On one jaw of a gripper, an M2.5 × 12 screw serves as the target of an inductive switch. Its head alone is too short to be seen over the whole stroke. A further piece on the screw has to lengthen it.

Distances are from the jaw's end plate, along the screw:

- A spacer with a 3.5 mm end face fills the first 4.2 mm.
- The screw's head, 4.5 mm in diameter and 2.5 mm high, closes the stack. At least 4 mm of thread must remain in the jaw, behind the 1 mm plate.
- The switch's centre travels between 3.3 and 9.3 mm. It must see the target from 4.2 to 8.9 mm without a break; beyond that a second switch takes over.
- The switch's face is 2.5 mm from the screw's axis and detects steel at 0.8 mm.

Dry indoor air; 2,000 a year.

The switch sees steel furthest, so the collar is free-cutting steel. It is drilled and parted from bright bar of its own diameter, then blackened against rust.

At 4.5 mm it matches the screw's head. The switch therefore has the same 0.25 mm gap along both, well inside its range of 0.8 mm for the collar and 0.55 mm for the stainless head, and no step to misread.

The length follows from the range that must be seen. Starting at 4.2 mm, a 2.3 mm collar and the 2.5 mm head carry the target to 9.0 mm. That covers the 8.9 mm asked for, with 0.1 mm to spare. The screw keeps 12 − 4.2 − 2.3 − 1 = 4.5 mm in the jaw.

The bore is 2.6 mm, clear of the M2.5 thread, and the outer edges are chamfered 0.2 mm.

CAD program (OpenSCAD, mm):

```openscad
// Target collar. Its end against the spacer lies on z = 0, 4.2 mm from the jaw's end plate; +z points to the screw's head.

$fn = 96;
eps = 0.01;

EDGE = 0.2;  // broken edges
SLEEVE_BORE = 2.6;
COLLAR_D = 4.5;
COLLAR_L = 2.3;

module collar() {
    difference() {
        union() {
            cylinder(h = EDGE, r1 = COLLAR_D / 2 - EDGE, r2 = COLLAR_D / 2);
            translate([0, 0, EDGE])
                cylinder(h = COLLAR_L - 2 * EDGE, d = COLLAR_D);
            translate([0, 0, COLLAR_L - EDGE])
                cylinder(h = EDGE, r1 = COLLAR_D / 2, r2 = COLLAR_D / 2 - EDGE);
        }
        translate([0, 0, -eps])
            cylinder(h = COLLAR_L + 2 * eps, d = SLEEVE_BORE);
    }
}

collar();
```
